The aft end of a drone's propeller hub needs a smooth cap over its nut. The cap turns at 5,000 rpm and comes off in the field for a change of blades.

Everything is measured from the hub's flat aft face, along the shaft.
- The hub is 22 mm across, and the cap should continue it.
- On the face sits an M6 locknut, up to 8 mm high and 11.5 mm over its corners.
- The shaft ends 9.5 mm above the face, with an M3 thread 7.5 mm deep in its end.
- The propeller's blades fold back alongside. Stay within 11.5 mm of the axis, and within 30 mm of the face.
- It must run true and must not loosen the nut.
- Light loads: air and grass.
- Ten a year.

A round cap that must run true is a turned part, and acetal turns cleanly, weighs little and shrugs off wet grass.

The base is 22 mm across, like the hub, and stays so for 7 mm. From there an arc of about 29 mm radius, tangent to the band, runs in to an 8 mm flat tip. The length is 26 mm, inside the room that the folded blades leave.

A 13 mm bore, 10 mm deep, clears the nut's corners by 0.7 mm and the shaft's end by 0.5 mm. The cap therefore bears on the hub by its rim alone, and touches neither nut nor shaft end.

One M3 x 10 cap screw holds it on the axis, where it cannot upset the balance. Its head sits on a 3 mm floor, 13 mm above the hub, at the bottom of a 6 mm recess. The screw then enters the shaft by 6.5 mm of the 7.5 mm available. Acetal creeps under the head and lets the screw slacken, so its thread takes a medium thread locker, fresh each time the cap goes back on.

The model, in build123d:

```python
"""Spinner."""

from build123d import *

M3_CLEAR = 3.2
YOKE_HUB = 22
SPINNER_L, SPINNER_BAND, SPINNER_TIP, SPINNER_BORE, SPINNER_ROOM, SPINNER_SEAT, SPINNER_RECESS = 26, 7, 8, 13, 10, 13, 6
SPINNER_ARC = ((SPINNER_L - SPINNER_BAND) ** 2 + ((YOKE_HUB - SPINNER_TIP) / 2) ** 2) / (YOKE_HUB - SPINNER_TIP)  # tangent to the band

with BuildPart() as spinner:
    with BuildSketch(Plane.XZ):
        with BuildLine():
            Polyline((SPINNER_TIP / 2, SPINNER_L), (0, SPINNER_L), (0, 0), (YOKE_HUB / 2, 0), (YOKE_HUB / 2, SPINNER_BAND))
            RadiusArc((YOKE_HUB / 2, SPINNER_BAND), (SPINNER_TIP / 2, SPINNER_L), -SPINNER_ARC)
        make_face()
    revolve(axis=Axis.Z)
    with Locations((0, 0, SPINNER_L)):
        CounterBoreHole(M3_CLEAR / 2, SPINNER_RECESS / 2, SPINNER_L - SPINNER_SEAT)
    with Locations(Rot(180, 0, 0)):
        Hole(SPINNER_BORE / 2, SPINNER_ROOM)

result = spinner.part
```
